An openwork gold flower is the emblem on a compact's lid and its highest point, so it takes knocks and rubbing in a handbag. It stands, glued, on a flat spot 15.8 mm across on a plastic disc 1.65 mm thick there, which has two 1.4 mm holes, at x -3.4 and at the centre; nothing may touch the moulded gate mark behind the centre hole. A flat-backed glass stone, 2 mm across and 0.8 mm high, is glued in at x -0.3. We need 300,000 a year.

Fine open bars that get knocked call for metal, and at this volume that means zinc die casting: one shot gives frame, petals and stone seat. The castings are tumbled, gold plated and lacquered.

The frame is 1.2 mm thick with rounded edges and carries a row of 36 grains, 0.8 mm in diameter. A stem, leaves and petals of differing heights, up to 1.7 mm, fill the middle. The stone sits in a round collet with a 2.1 mm bore, 0.25 mm deep, which centres it for glueing.

Small feet hold the flower 0.8 mm off the disc, so it casts a shadow and reads as a separate piece of jewellery. Two tapered posts, 1.1 mm long, locate it and stop it turning. They end about 0.5 mm short of the disc's back and so clear the gate mark. The back is flat, where the casting parts. From it the sides of the frame, petals and collet lean in by 1° toward the front, since square sides would drag in the die.

The part in CadQuery (millimetres):

```python
"""Flower."""

import cadquery as cq

DRAFT = 1  # the sides of frame, petals and collet lean in toward the front, so that the casting leaves its die
SEAM_DOWN = ((0, 0, 0), (0, 1, 0), 90)  # how the small beads lie
FLOWER_T, FLOWER_EDGE, FLOWER_LIFT, GRAIN_D = 1.2, 0.3, 0.8, 0.8
FLOWER_OUT = [(-4.9, 0), (-5.9, 3.4), (-3.7, 5.3), (-0.7, 7.4), (2.4, 4.4), (4.3, 3.3), (5.6, 0)]
FLOWER_ROW = [(-4.2, 0.9), (-5.1, 3.2), (-3.2, 4.5), (-0.8, 6.6), (1.8, 3.6), (3.7, 2.7), (4.7, 0)]
FLOWER_IN = [(-3.2, 0), (-4.3, 3), (-2.6, 3.6), (-0.8, 5.8), (1.2, 2.8), (3.1, 2.1), (3.9, 0)]
FLOWER_TIP = [(4.8, -1.5), (6.3, 0), (4.8, 1.5)]  # the point of its middle lobe
FLOWER_HEART = [(-3.1, 0, 0, 4, 1.2, 1.7), (-2.8, 1.1, -8, 3.8, 1.3, 1.5), (-1.2, 2.6, 110, 3.8, 1.6, 1.3), (0.3, 1.1, 65, 2.6, 1.5, 1.6), (0.7, 0, 0, 2.2, 1.4, 1.4)]
STONE_X = -0.3
STONE_Z = 1.6
STONE_D = 2
POST_D, POST_L, POST_AT = 1.2, 1.1, [(-3.4, 0), (0, 0)]  # the middle post stops short of the gate mark behind the disc
FLOWER_FEET = [(-0.8, 6.6), (-0.8, -6.6), (4.7, 0)]


def lobes(outline):
    """Closed wire of three arcs and their mirror image across the x axis."""
    points = outline + [(x, -y) for x, y in outline[-2::-1]]
    wire = cq.Workplane("XY").moveTo(*points[0])
    for k in range(1, len(points), 2):
        wire = wire.threePointArc(points[k], points[k + 1])
    return wire.close()


def rounded(wire, taper):
    """Tapered plate of the flower's thickness, with the corners of its outline rounded."""
    wire = wire.fillet2D(FLOWER_EDGE + 0.05, wire.Vertices())
    return cq.Workplane("XY").add(wire).toPending().extrude(FLOWER_T, taper=taper)


row = [cq.Edge.makeThreePointArc(*[cq.Vector(*p) for p in FLOWER_ROW[k : k + 3]]) for k in (0, 2, 4)]
grains = [arc.positionAt((k + 0.5) / count) for arc, count in zip(row, (5, 8, 5)) for k in range(count)]

tip = cq.Workplane("XY").polyline(FLOWER_TIP).close().extrude(FLOWER_T)
outer = lobes(FLOWER_OUT).extrude(FLOWER_T).union(tip)
flower = (
    rounded(outer.faces("<Z").wires().val(), DRAFT)
    .cut(rounded(lobes(FLOWER_IN).val(), -DRAFT))
    .edges(">Z")
    .fillet(FLOWER_EDGE)
)

grain = cq.Workplane("XY").sphere(GRAIN_D / 2).rotate(*SEAM_DOWN).val()
flower = flower.union(
    cq.Workplane("XY")
    .pushPoints([(at.x, side * at.y, FLOWER_T - 0.2) for at in grains for side in (1, -1)])
    .eachpoint(lambda loc: grain.moved(loc))
)

for x, y, angle, length, width, height in FLOWER_HEART:
    for side in (1, -1) if y else (1,):
        petal = (
            cq.Workplane("XY")
            .pushPoints([(x, side * y)])
            .slot2D(length, width, side * angle)
            .extrude(height, taper=DRAFT)
            .edges(">Z")
            .fillet(0.5)
        )
        flower = flower.union(petal)

# collet for the stone
flower = flower.union(
    cq.Workplane("XY", origin=(STONE_X, 0, 0)).circle(STONE_D / 2 + 0.5).extrude(STONE_Z + 0.25, taper=DRAFT)
)
flower = flower.cut(
    cq.Workplane("XY", origin=(STONE_X, 0, STONE_Z)).circle(STONE_D / 2 + 0.05).extrude(1, taper=-DRAFT)
)

# feet that hold it clear of the disc, and two posts
post_span = POST_AT[1][0] - POST_AT[0][0]
flower = flower.union(
    cq.Workplane("XY")
    .pushPoints([((POST_AT[0][0] + POST_AT[1][0]) / 2, 0)])
    .slot2D(post_span + POST_D + 1, POST_D + 1)
    .extrude(-FLOWER_LIFT, taper=3)
)
flower = flower.union(
    cq.Workplane("XY").pushPoints(FLOWER_FEET).circle(POST_D / 2).extrude(-FLOWER_LIFT, taper=3)
)
for x, y in POST_AT:
    post = cq.Solid.makeCone(
        POST_D / 2, POST_D / 2 - 0.05, POST_L, cq.Vector(x, y, -FLOWER_LIFT), cq.Vector(0, 0, -1)
    )
    flower = flower.union(cq.Workplane(obj=post))

result = flower
```
